The nose of a patrol robot's painted ABS hood has an opening for a foam bumper. A dark trim should frame that opening and take the scuffs when the foam is pressed back.

- Hood surface: round about a cross axis 188 mm above ground, radius 602 mm in the middle, falling to 580 at 232 mm from the centreline and 562 at 255.
- Opening: 424 × 116 mm, corner radius 10, centred 200 mm above ground.
- The hood's lower edge is 105 mm high. An overhanging brow meets the hood just under 300 mm.
- Head lamps begin 302 mm from the centreline.
- The foam's rim must lie flat over the trim, so it should stand out by no more than 4 mm.
- Rain and sun. One per robot, 100 a year.

This is a thin skin that follows a doubly curved hood, so it is vacuum formed in ABS: one shallow form serves 100 a year, and trim and hood expand alike, which spares the bond between them.

The skin is 3 mm thick and lies on a 0.1 mm glue line, so it stands out 3.1 mm. It runs from the hood's lower edge at 105 mm up to 290, clear of the brow, and up to 239 mm to each side, well short of the lamps. The router cuts the same 424 × 116 mm window as in the hood. What remains is a frame, 32 mm high above the window, 37 below it and 27 wide at the sides, which leaves room for the bond all round.

The sides are cut from the front, at 239 mm from the centreline (FASCIA_Y). If they ran on to 252, the cut at x = -565 would go aslant through the skin, and toward the corners it would leave a sharp edge of about 39° that stands 3 mm off the hood, where it can cut a hand or catch a cloth. At 239 mm the whole skin lies ahead of that cut, and its side edges are blunt and bonded right to the edge.

It opens straight to the front, so it leaves the form without undercuts. It is painted black.

The part in build123d (millimetres):

```python
"""Fascia."""

from functools import cache
from build123d import *

DOWN = (0, 0, -1)
FRONT = (-1, 0, 0)
REAR = (1, 0, 0)
RIGHT = (0, 1, 0)
BOND = 0.1
ARCH_Z = 188
ARCH_R = 602
NOSE_Z = 105
SHOULDER = [(471, 375), (548, 305), (562, 255), (580, 232)]  # radius, half width
CROWN = [(596, 135), (ARCH_R, 45)]
SHOULDER_ROUND, CROWN_ROUND = 25, 280
FASCIA_TOP, FASCIA_X, FASCIA_Y, FASCIA_T = 290, -565, 239, 3  # the sides end ahead of FASCIA_X, which would cut them to a sharp edge
BAR_Z = 200
BAR_L = 420
BAR_H = 112


def outline(points, plane=Plane.XY):
    """A sketch through (u, v) or (u, v, corner radius)."""
    with BuildSketch(plane, mode=Mode.PRIVATE) as sketch:
        with BuildLine():
            Polyline([p[:2] for p in points], close=True)
        make_face()
        for u, v, radius in (p for p in points if len(p) == 3):
            fillet(sketch.vertices().sort_by_distance((u, v, 0))[0], radius)
    return sketch.sketch


def slab(xs, ys, zs, mode=Mode.ADD):
    with Locations((sum(xs) / 2, sum(ys) / 2, sum(zs) / 2)):
        Box(abs(xs[1] - xs[0]), abs(ys[1] - ys[0]), abs(zs[1] - zs[0]), mode=mode)


@cache
def arch(inset):
    """The hood's round outer form, inset under its surface; a negative inset lies outside it."""
    right = [(-20, SHOULDER[0][1]), SHOULDER[0], *[(*p, SHOULDER_ROUND) for p in SHOULDER[1:]], *[(*p, CROWN_ROUND) for p in CROWN]]
    with BuildPart() as drum:
        with BuildSketch(Plane((0, 0, ARCH_Z), x_dir=DOWN, z_dir=REAR)):
            add(outline(right + [(r, -y, *corner) for r, y, *corner in right[::-1]]))
            if inset:
                offset(amount=-inset, kind=Kind.INTERSECTION)
            Rectangle(2 * ARCH_R, 2 * ARCH_R, align=(Align.MIN, Align.CENTER), mode=Mode.INTERSECT)
        revolve(axis=Axis((0, 0, ARCH_Z), RIGHT))
    return drum.part


def bumper_window(gap=2):
    with BuildSketch(Plane.YZ, mode=Mode.PRIVATE) as window:
        with Locations((0, BAR_Z)):
            RectangleRounded(BAR_L + 2 * gap, BAR_H + 2 * gap, 8 + gap)
    return window.sketch


with BuildPart() as fascia:
    add(arch(-BOND - FASCIA_T))
    add(arch(-BOND), mode=Mode.SUBTRACT)
    slab((-2 * ARCH_R, FASCIA_X), (-FASCIA_Y, FASCIA_Y), (NOSE_Z, FASCIA_TOP), Mode.INTERSECT)
    extrude(bumper_window(), 2 * ARCH_R, dir=FRONT, mode=Mode.SUBTRACT)

result = fascia.part
```
